This piece carries an ultrasonic ranger on a servo horn and gives a pupils' robot its face. Zero is the horn's top, on the upright pan axis; it turns 90° each way.

**Ranger:** board 45 × 20 × 1.6, holes 40 × 16 for 1.7 × 5 tapping screws from behind. Two cans, 16 diameter and 12 long, stand 26 apart. A crystal 11 × 4.6, 3.5 high, sits between them, 7.3 below their line. Can centres go 33 up, aimed 5° down.

**Horn:** arms 19 × 5.2 × 1.5 on a 7.2 hub. Two 2.2 × 6.5 tapping screws come up through it at ±6.8. Its middle screw has a 4 mm head and is driven from above.

**Room:** the servo's top is 4.2 below zero. Plugs 24 behind the axis reach 0.3 above zero, with leads rising from them.

A wall may push the eyes with 2 N. Indoors, 50 a year.

The ranger's cans serve as eyes, standing 6.5 out of a 2 mm mask with a cut smile. The mask is 58 wide at the brow but tapers to a chin. At 90° of pan, straight sides would reach 29 from the axis and hit the plugs at 24.

Behind the mask, collars with 16.5 bores guide the cans. A frame with 0.4 play locates the board, and corner posts have 1.45 pilots for its screws. A 0.8 recess keeps the crystal off the mask.

The foot has a 1 mm recess shaped to the horn, with 0.2 play, which lines it up for its two screws. A 5 mm hole lets the middle screw and its driver through. That screw is driven before the ranger goes in, as the chips and pins on the back of its board then stand over the hole. Two cheeks tie foot to frame against the 2 N push, 66 N mm at the horn.

It is printed in solid PETG with the mask's front on the bed; everything else grows from its back without supports.

The part in build123d (millimetres):

```python
"""Face. The origin lies between the eyes on the mask's front, with y up, z forward and +x to the face's own left. The brief's zero, the horn's top, is the plane neck."""

import math
from build123d import *

SIDES = (-1, 1)  # right, left
FIT = 0.2  # play on each side of a printed push fit
LEAD_IN = 0.4
HORN_HUB_D = 7.2
HORN_ARM = (19, 5.2, 1.5)
HORN_SCREW_X = 6.8
EYE_PITCH = 26
EYE_L = 12
RANGER_BOARD, RANGER_HOLES = (45, 20, 1.6), (40, 16)
CRYSTAL, CRYSTAL_Y, CRYSTAL_RELIEF = (11, 4.6, 3.5), -7.3, 0.8
RANGER_SCREWS = [(i * RANGER_HOLES[0] / 2, j * RANGER_HOLES[1] / 2) for j in SIDES for i in SIDES]
MASK_T, BROW_R, CHIN_Y, CHIN_X, CHIN_R = 2, 16, -35, 9.5, 3
SMILE_W, SMILE_TIP_Y, SMILE_TOP_Y, SMILE_BOTTOM_Y = 23, -18, -19.6, -22.3
EYE_BORE, EYE_PROUD = 16.5, 6.5
RANGER_Z = EYE_PROUD - EYE_L
FRAME_WALL, FRAME_LIP, FRAME_PLAY = 1.2, 0.8, 0.4
COLLAR_D, POST, POST_PILOT, POST_PILOT_DEPTH = 18.6, (7.6, 5), 1.45, 4.4
FACE_AHEAD, EYE_HEIGHT, FACE_LEAN = 10, 33, 5  # from the top of the horn
FOOT_W, FOOT_BACK, FOOT_Z, FOOT_T, CHEEK_T, CHEEK_H, CHEEK_DEPTH = 27, 9, 2.5, 3, 2, 8.5, 5.2
HORN_SEAT_W, HORN_SEAT_BACK, HORN_RECESS, HORN_PILOT, HORN_ACCESS_D = 22.4, 5.4, 1, 1.85, 5
FACE_ON_NECK = Location((0, -FACE_AHEAD, EYE_HEIGHT), (90 + FACE_LEAN, 0, 0))


def horn_outline(play=0):
    with BuildSketch() as outline:
        Circle(HORN_HUB_D / 2 + play)
        SlotOverall(HORN_ARM[0] + 2 * play, HORN_ARM[1] + 2 * play)
    return outline.sketch


neck = Plane(FACE_ON_NECK.inverse())  # the top of the horn, on the pan axis
board_l, board_w, _ = RANGER_BOARD
slant = math.hypot(EYE_PITCH / 2 - CHIN_X, CHIN_Y + CHIN_R)
jaw = math.atan2(CHIN_Y + CHIN_R, CHIN_X - EYE_PITCH / 2) + math.acos((BROW_R - CHIN_R) / slant)  # where the jaw line touches brow and chin

def back(z):
    """The neck's y just inside the mask's back, at that height above the horn."""
    return MASK_T / 2 - FACE_AHEAD + (EYE_HEIGHT - z) * math.tan(math.radians(FACE_LEAN))

with BuildPart() as face:
    with BuildSketch():
        with BuildLine():
            brow = CenterArc((EYE_PITCH / 2, 0), BROW_R, math.degrees(jaw), 90 - math.degrees(jaw))
            chin = CenterArc((CHIN_X, CHIN_Y + CHIN_R), CHIN_R, -90, 90 + math.degrees(jaw))
            Line((0, BROW_R), brow @ 1)
            Line(brow @ 0, chin @ 1)
            Line(chin @ 0, (0, CHIN_Y))
            mirror(about=Plane.YZ)
        make_face()
    extrude(amount=-MASK_T)
    chamfer(face.faces().sort_by(Axis.Z)[-1].edges(), LEAD_IN)
    with BuildSketch() as smile:
        with BuildLine():
            for y in (SMILE_TOP_Y, SMILE_BOTTOM_Y):
                ThreePointArc((-SMILE_W / 2, SMILE_TIP_Y), (0, y), (SMILE_W / 2, SMILE_TIP_Y))
        make_face()
        fillet(smile.vertices(), 0.2)
    extrude(amount=-MASK_T, mode=Mode.SUBTRACT)

    behind = Plane.XY.offset(-MASK_T)
    with BuildSketch(behind):  # room for the ranger's crystal
        with Locations((0, CRYSTAL_Y)):
            SlotOverall(CRYSTAL[0] + 2 * FRAME_PLAY, CRYSTAL[1] + 2 * FRAME_PLAY)
    extrude(amount=CRYSTAL_RELIEF, mode=Mode.SUBTRACT)
    with BuildSketch(behind):  # frame round the ranger's board
        RectangleRounded(board_l + 2 * (FRAME_PLAY + FRAME_WALL), board_w + 2 * (FRAME_PLAY + FRAME_WALL), 2)
        Rectangle(board_l + 2 * FRAME_PLAY, board_w + 2 * FRAME_PLAY, mode=Mode.SUBTRACT)
    extrude(amount=RANGER_Z + MASK_T - FRAME_LIP)
    with BuildSketch(behind):  # collars that guide the cans, and posts for the board
        with GridLocations(EYE_PITCH, 0, 2, 1):
            Circle(COLLAR_D / 2)
        with GridLocations(board_l + FRAME_WALL - POST[0], board_w + FRAME_WALL - POST[1], 2, 2):
            Rectangle(*POST)
    extrude(amount=RANGER_Z + MASK_T)
    with BuildSketch(Plane.XY.offset(RANGER_Z - FRAME_LIP + 0.3)):
        Rectangle(board_l + 2 * FRAME_PLAY, board_w + 2 * FRAME_PLAY)
    extrude(amount=-0.3, taper=-45, mode=Mode.SUBTRACT)
    with Locations(Plane.XY.offset(RANGER_Z).rotated((180, 0, 0))):
        with GridLocations(EYE_PITCH, 0, 2, 1):
            CounterSinkHole(EYE_BORE / 2, EYE_BORE / 2 + LEAD_IN, counter_sink_angle=90)
        with Locations(*RANGER_SCREWS):
            CounterSinkHole(POST_PILOT / 2, POST_PILOT / 2 + 0.3, POST_PILOT_DEPTH, counter_sink_angle=90)

    side, top, frame = Plane(neck.location * Plane.YZ.location), FOOT_Z + FOOT_T, EYE_HEIGHT - board_w / 2 - FRAME_WALL / 2
    with BuildSketch(side):  # foot
        Polygon((back(FOOT_Z), FOOT_Z), (FOOT_BACK, FOOT_Z), (FOOT_BACK, top), (back(top), top), align=None)
    extrude(amount=FOOT_W / 2, both=True)
    for s in SIDES:  # cheeks, from the foot up to the frame
        with BuildSketch(side.offset(s * (FOOT_W - CHEEK_T) / 2)):
            Polygon((back(top), top), (FOOT_BACK, top), (FOOT_BACK, CHEEK_H), (back(frame) + CHEEK_DEPTH + 1, frame - 6), (back(frame) + CHEEK_DEPTH, frame), (back(frame), frame), align=None)
        extrude(amount=CHEEK_T / 2, both=True)
    with BuildSketch(side):  # seat for the horn
        Polygon((back(-HORN_RECESS), -HORN_RECESS), (HORN_SEAT_BACK, -HORN_RECESS), (HORN_SEAT_BACK, FOOT_Z), (back(FOOT_Z), FOOT_Z), align=None)
    extrude(amount=HORN_SEAT_W / 2, both=True)
    with BuildSketch(neck):
        add(horn_outline(FIT))
    extrude(amount=-HORN_RECESS, mode=Mode.SUBTRACT)
    chamfer(face.faces().filter_by(neck).sort_by(Axis(neck.origin, neck.z_dir))[0].inner_wires().edges(), 0.3)
    with BuildSketch(neck):
        Circle(HORN_ACCESS_D / 2)
        with GridLocations(2 * HORN_SCREW_X, 0, 2, 1):
            Circle(HORN_PILOT / 2)
    extrude(amount=top, mode=Mode.SUBTRACT)

result = face.part
```
